When a 630 A switch opens, a copper blade 6 mm thick draws an arc through a stack of these pieces, which must attract it, split it and cool it. Seven lie over each pole at 3 mm pitch. They slide endwise into blind plastic grooves, whose bottoms are 27 mm apart at the blind end and 28 mm at the mouth, and whose height grows likewise from 1.2 mm to 2.2 mm; a keeper closes the grooves 46.5 mm from the blind end. The blade passes across the stack on the centre line, and its tip reaches 31.4 mm from the blind end. The pieces must not rattle before the keeper is on. A switch has 21, which makes 420,000 a year.

The arc has to be pulled off the blade, so the plate must be iron, with a notch that the blade runs through. I blank it in one stroke from 1.2 mm DC01 steel and plate it against rust. At 3 mm pitch that leaves 1.8 mm of air between plates.

The notch narrows evenly from 9 mm at its mouth to 8 mm at a depth of 32.5 mm, past the blade's tip, which gives the blade at least 1 mm a side. Then it closes to a point. About 10 mm of iron remains behind it, towards which the arc is drawn.

The plate is 27 mm wide and 46.5 mm long, so it fills the groove. Near the leading end a small barb on each edge stands out about a quarter of a millimetre. The groove narrows towards that end, so the barbs bite only in the last part of the stroke. Corners are rounded at 0.8 mm.

The part in build123d (millimetres):

```python
"""Arc plate."""

from build123d import *

ARC_T = 1.2
ARC_W = 27
ARC_L = 46.5
ARC_R = 0.8
ARC_THROAT, ARC_NOTCH, ARC_BARB = 8, 36.5, 0.3
ARC_RIGHT = [(ARC_THROAT / 2, ARC_NOTCH - 4), (ARC_THROAT / 2 + 0.5, 0), (ARC_W / 2 - 1, 0), (ARC_W / 2, 2), (ARC_W / 2, 4),
             (ARC_W / 2 + ARC_BARB, 5.5), (ARC_W / 2, 6.2), (ARC_W / 2, ARC_L)]
ARC_OUTLINE = [(0, ARC_NOTCH), *ARC_RIGHT, *[(-x, y) for x, y in reversed(ARC_RIGHT)]]

with BuildPart() as plate:
    with BuildSketch() as outline:
        Polygon(ARC_OUTLINE)
        fillet(outline.vertices(), ARC_R)
    extrude(amount=ARC_T)

result = plate.part
```
